- The front wing of a toy racing car that also flies. It gives the nose its racing look and is first to hit a wall.
- Datum: centre line, at the line of the two screws, on top of the frame's 1 mm deck. The deck ends 3 mm ahead of that line.
- Deck holes: 1.7 mm at x ±6.3 for 1.4 × 5 mm tapping screws from below, and 2.0 mm at x 0 for location.
- The body's nose covers the middle, about x ±10.5 at the screws. Its lower edge passes 2.9 mm above the deck at the screws and rises 14° rearward. Inside the nose, there is room up to 5 mm above the deck at the screws.
- Rotor guards: rings 46.2 mm across, centred at x ±36.75 and 28 mm behind the screws; stay at least 2 mm clear.
- Load: nose-first falls of the 63 g toy from 1 m.
- 50,000 a year.

This piece takes the first knock, so I mould it in polypropylene as a 1 mm shell, hollow from below. It spans 70 mm. Its back edges are swept to pass the guard rings with 2.5 mm to spare.

The middle is a ramp that follows the body's lower edge with a gap of 0.25 mm. Outside it stand two fairings, about 17 mm tall over the wing's foot. Each has a window 4.1 mm wide at its sill, formed where the two mould halves touch, so it needs no slide.

Two 3.2 mm bosses take the screws. They rise 4.2 mm above the deck, through the ramp and into the hollow nose, which gives the screws 4 mm of thread. Pads and a cross rib bear on the deck round them, so a knock doesn't rock the wing on two small bosses. A 1.8 mm peg between the screws locates it.

CAD program (FreeCAD, mm):

```python
"""Front wing, in the whole toy's coordinates: the nose points to -Y and the left side is +X.

The brief's datum, on top of the frame's deck at the line of the screws, is at x = 0, y = -64, z = 21.2.
"""

import math
import FreeCAD as App
import Part
from FreeCAD import Vector

WALL = 1.0
DRAFT = 1.0
PILOT_D = 1.1
BOSS_D = 3.2
LEAD_IN = 0.3
PEG_D = 1.8
FRONT_RIM = 28.7
RING_H = 8.5
DECK_Z = FRONT_RIM - RING_H
DECK_TOP = DECK_Z + WALL
KEEL_X = 8.5
WING_Z, WING_LIP, WING_FRONT, WING_BACK, WING_BACK_Z, WING_DRAFT = 17.3, 19.9, -80, -61, 24.6, 3
WING_EDGES = [(-86, 0, -80.2), (-73, 19, -77.3), (-34, 35.2, -63), (68, 35.2, -63)]
FAIRING_X, FAIRING_RAKE, FAIRING_LEAN, FAIRING_FOOT = 17.3, 42, 30, 20.55
FAIRING_TOP = [(18.8, -67, 31), (26.7, -64.4, 31.2), (18.8, -56.5, 34.5)]
WINDOW_X, WINDOW_Y, WINDOW_W, WINDOW_SILL, WINDOW_LINTEL = 23, -70.2, 4.1, 22.2, 26.1
WINDOW_RAMP, WINDOW_FLARE, WINDOW_SPREAD, WINDOW_SKEW = 19, 9, 11, 11
WING_SCREW, WING_BOSS_TOP, WING_RIB_Y, WING_RIB_T = (6.3, -64), 25.4, -68.2, 0.75


def sin(angle):
    return math.sin(math.radians(angle))


def cos(angle):
    return math.cos(math.radians(angle))


def tan(angle):
    return math.tan(math.radians(angle))


def edge_line(angle, x, y, beyond=0):
    """A line in plan, as the direction of its normal and its distance: through x, y, then moved out by beyond."""
    return angle, x * cos(angle) + y * sin(angle) + beyond


def corners_of(lines, radii):
    """Where each line meets the next, with the radius of that corner."""
    return [((d * sin(b) - e * sin(a)) / sin(b - a), (e * cos(a) - d * cos(b)) / sin(b - a), r) for (a, d), (b, e), r in zip(lines, lines[1:], radii)]


def both_sides(half):
    return [*half, *[(-x, y, r) for x, y, r in reversed(half) if abs(x) > 1e-6]]


def rounded(corners, z):
    """A polygon of corners (x, y, radius) at height z, as a wire."""
    points = [Vector(x, y, z) for x, y, _ in corners]
    count = len(points)
    bends = []
    for i, corner in enumerate(points):
        radius = corners[i][2]
        before = (points[i - 1] - corner).normalize()
        after = (points[(i + 1) % count] - corner).normalize()
        half = before.getAngle(after) / 2
        reach = radius / math.tan(half)
        middle = corner + (before + after).normalize() * (radius / math.sin(half) - radius)
        bends.append((corner + before * reach, middle, corner + after * reach))
    edges = []
    for i, (start, middle, end) in enumerate(bends):
        if corners[i][2]:
            edges.append(Part.Arc(start, middle, end).toShape())
        edges.append(Part.LineSegment(end, bends[(i + 1) % count][0]).toShape())
    return Part.Wire(edges)


def polygon(points):
    return Part.makePolygon([*points, points[0]])


def prism(points, start, end):
    """A profile of (y, z), drawn out along x from start to end."""
    return Part.Face(polygon([Vector(start, y, z) for y, z in points])).extrude(Vector(end - start, 0, 0))


def turned(profile):
    """A profile of (radius, z), revolved about z."""
    face = Part.Face(polygon([Vector(r, 0, z) for r, z in profile]))
    return face.revolve(Vector(0, 0, 0), Vector(0, 0, 1), 360)


def mirrored(shape):
    """The same shape on the other side of the toy."""
    return shape.mirror(Vector(0, 0, 0), Vector(1, 0, 0))


def half_space(point, normal):
    """All that lies near the wing on the side of a plane to which its normal points."""
    return Part.makeCylinder(90, 90, point, normal)


def block(width, length, root, tip, draft=DRAFT):
    """A rib, width by length at its tip, that widens toward its root."""
    sections = []
    for z, more in ((root, abs(tip - root) * tan(draft)), (tip, 0)):
        x, y = width / 2 + more, length / 2 + more
        sections.append(polygon([Vector(-x, -y, z), Vector(x, -y, z), Vector(x, y, z), Vector(-x, y, z)]))
    return Part.makeLoft(sections, True, True)


def hole(d, mouth, end, lead_in=LEAD_IN):
    """A cored hole along z with a chamfer at its mouth."""
    way = math.copysign(lead_in, end - mouth)
    return turned([(0, mouth), (d / 2 + lead_in, mouth), (d / 2, mouth + way), (d / 2, end), (0, end)])


def peg(root, tip):
    way = math.copysign(LEAD_IN, tip - root)
    return turned([(0, root), (PEG_D / 2, root), (PEG_D / 2, tip - way), (PEG_D / 2 - LEAD_IN, tip), (0, tip)])


def wing_ramp(lift):
    """The front wing's deck in profile, lifted: a function that gives its point at any y."""
    slope = (WING_BACK_Z - WING_LIP) / (WING_BACK - WING_FRONT)
    return lambda y: (y, WING_LIP + slope * (y - WING_FRONT) + lift)


def wing_plan(z, wall):
    """The front wing's outline at height z; the room inside runs out at the back."""
    inset = wall + (z - WING_Z) * tan(WING_DRAFT)
    nose, front, outer, back = WING_EDGES
    lines = [edge_line(-180 - nose[0], *nose[1:], -inset), *[edge_line(*e, -inset) for e in (nose, front, outer)],
             edge_line(*back, 2 if wall else -inset), edge_line(90, 0, WING_BACK + 8, wall)]
    return rounded(both_sides(corners_of(lines, [60, 35, 9 - inset, 0, 0])), z)


def fairing(wall):
    """The left fairing, oversize at its foot and back, where the wing's outline trims it."""
    _, front, outer, back = WING_EDGES

    def section(z):
        up = z - FAIRING_FOOT
        lines = [edge_line(180, FAIRING_X, 0, -wall - up * tan(1.5)), edge_line(*front, -wall / cos(FAIRING_RAKE) - up * tan(FAIRING_RAKE)),
                 edge_line(*outer, -wall / cos(FAIRING_LEAN) - up * tan(FAIRING_LEAN)), edge_line(*back, 3)]
        return rounded(corners_of([*lines, lines[0]], [2 - wall, 7 - wall - up / 4, 0, 0]), z)

    a, b, c = [Vector(*p) for p in FAIRING_TOP]
    normal = (b - a).cross(c - a).normalize()
    body = Part.makeLoft([section(WING_Z - 2), section(c.z + 2)], True, True)
    body = body.cut(half_space(a - normal * wall, normal)).Solids[0]
    if not wall:
        top = [e for e in body.Edges if all(abs((v.Point - a).dot(normal)) < 1e-3 for v in e.Vertexes)]
        body = body.makeFillet(0.9, [min(top, key=lambda e: e.CenterOfMass.y)])
    return body


def window_notch(wall):
    """The ramp that leads up to a fairing's window; it is open at the back, where the mould's halves touch."""
    top = FAIRING_TOP[0][2]
    lean = 90 - WING_DRAFT
    normal = Vector(sin(lean) * sin(WINDOW_SKEW), -sin(lean) * cos(WINDOW_SKEW), cos(lean))
    back = Vector(WINDOW_X, WINDOW_Y, WINDOW_SILL) + normal * (0.1 * bool(wall))
    sections = []
    for ahead in (-2, 9):
        sill = WINDOW_SILL - wall - ahead * tan(WINDOW_RAMP)
        half = WINDOW_W / 2 + wall + ahead * tan(WINDOW_SPREAD)
        wide = half + (top - sill) * tan(WINDOW_FLARE)
        y = WINDOW_Y - ahead
        sections.append(polygon([Vector(WINDOW_X - half, y, sill), Vector(WINDOW_X + half, y, sill),
                                 Vector(WINDOW_X + wide, y, top), Vector(WINDOW_X - wide, y, top)]))
    return Part.makeLoft(sections, True, True).common(half_space(back, normal))


def lintel_bevel():
    """Thins the wall over a window from below."""
    half = WINDOW_W / 2 + 0.9
    along = Vector(cos(WINDOW_SKEW), sin(WINDOW_SKEW), 0)
    inward = Vector(-sin(WINDOW_SKEW), cos(WINDOW_SKEW), 0)
    profile = [(0.1, WINDOW_LINTEL - 1), (4, WINDOW_LINTEL - 1), (4, WINDOW_LINTEL + 1.4), (0.1, WINDOW_LINTEL)]
    points = [Vector(WINDOW_X, WINDOW_Y, z) + inward * depth - along * half for depth, z in profile]
    return Part.Face(polygon(points)).extrude(along * (2 * half))


def cove():
    """The blend between the deck and the left fairing."""
    ramp, wall_x = wing_ramp(0), FAIRING_X + 0.2
    sagitta = 2.2 - math.sqrt(2.2 ** 2 - 1.7 ** 2 / 2)
    sections = []
    for y, z in (ramp(WING_FRONT + 2.4), ramp(WING_BACK - 0.1)):
        foot, head = Vector(wall_x - 1.6, y, z - 0.1), Vector(wall_x + 0.1, y, z + 1.6)
        middle = (foot + head) * 0.5 + Vector(sagitta * cos(45), 0, -sagitta * sin(45))
        rest = Part.makePolygon([head, Vector(wall_x + 0.6, y, z + 1.6), Vector(wall_x + 0.6, y, z - 0.3), Vector(foot.x, y, z - 0.3), foot])
        sections.append(Part.Wire([Part.Arc(foot, middle, head).toShape(), *rest.Edges]))
    blend = Part.makeLoft(sections, True, True)
    return blend.common(half_space(Vector(wall_x, *ramp(WING_FRONT + 2.6)), Vector(0, cos(FAIRING_RAKE + 8), -sin(FAIRING_RAKE + 8))))


def wing_body(wall):
    """The front wing as one solid, or with a wall the room under it."""
    ramp, low = wing_ramp(-wall), WING_Z - 3
    back, half = WING_BACK + 12 * bool(wall), FAIRING_X + 2.6
    outline = Part.makeLoft([wing_plan(z, wall) for z in (WING_Z - bool(wall), FAIRING_TOP[2][2] + 2)], True, True)
    deck = prism([(WING_FRONT - 2, low), (back + 0.4, low), ramp(back), ramp(WING_FRONT - 2)], -half, half)
    deck = deck.common(outline).Solids[0]
    if not wall:
        top = [e for e in deck.Edges if all(abs(v.Z - ramp(v.Y)[1]) < 1e-3 for v in e.Vertexes)]
        deck = deck.makeFillet(0.9, [min(top, key=lambda e: e.CenterOfMass.y)])
    left = fairing(wall)
    body = left.fuse(mirrored(left)).common(outline).fuse(deck)
    notch = window_notch(wall)
    body = body.cut([notch, mirrored(notch)])
    detail = lintel_bevel() if wall else cove()
    return body.fuse([detail, mirrored(detail)])


def at_screws(shape):
    x, y = WING_SCREW
    return [shape.translated(Vector(x, y, 0)), shape.translated(Vector(-x, y, 0))]


def wing_bosses():
    return at_screws(turned([(0, DECK_TOP), (BOSS_D / 2, DECK_TOP), (BOSS_D / 2 + 0.05, WING_BOSS_TOP - 2.1), (BOSS_D / 2, WING_BOSS_TOP), (0, WING_BOSS_TOP)]))


def wing_seat():
    """Two pads and a cross rib under the front wing, which bear on the deck round the screws."""
    ramp, front, back = wing_ramp(-WALL / 2), WING_RIB_Y, WING_BACK - 0.6
    rib = block(2 * (FAIRING_X + WALL), WALL, ramp(WING_SCREW[1])[1], DECK_TOP).translated(Vector(0, WING_SCREW[1], 0))
    pad = prism([(front, DECK_TOP), (back, DECK_TOP), ramp(back), ramp(front)], WING_SCREW[0] - WALL, KEEL_X + 2 * WALL)
    return rib.fuse([pad, mirrored(pad)])


wing = wing_body(0).cut(wing_body(WALL))
wing = wing.fuse(wing_bosses())
rib = block(2 * (FAIRING_X + WALL), WING_RIB_T, wing_ramp(-WALL / 2)(WING_RIB_Y)[1], WING_Z + 0.5, draft=0.6)
wing = wing.fuse(rib.translated(Vector(0, WING_RIB_Y, 0)))
wing = wing.fuse(wing_seat())
wing = wing.cut(at_screws(hole(PILOT_D, DECK_TOP, WING_BOSS_TOP)))
wing = wing.fuse(peg(wing_ramp(-WALL / 2)(WING_SCREW[1])[1], DECK_Z).translated(Vector(0, WING_SCREW[1], 0)))

result = wing.removeSplitter()
Part.show(result)
```
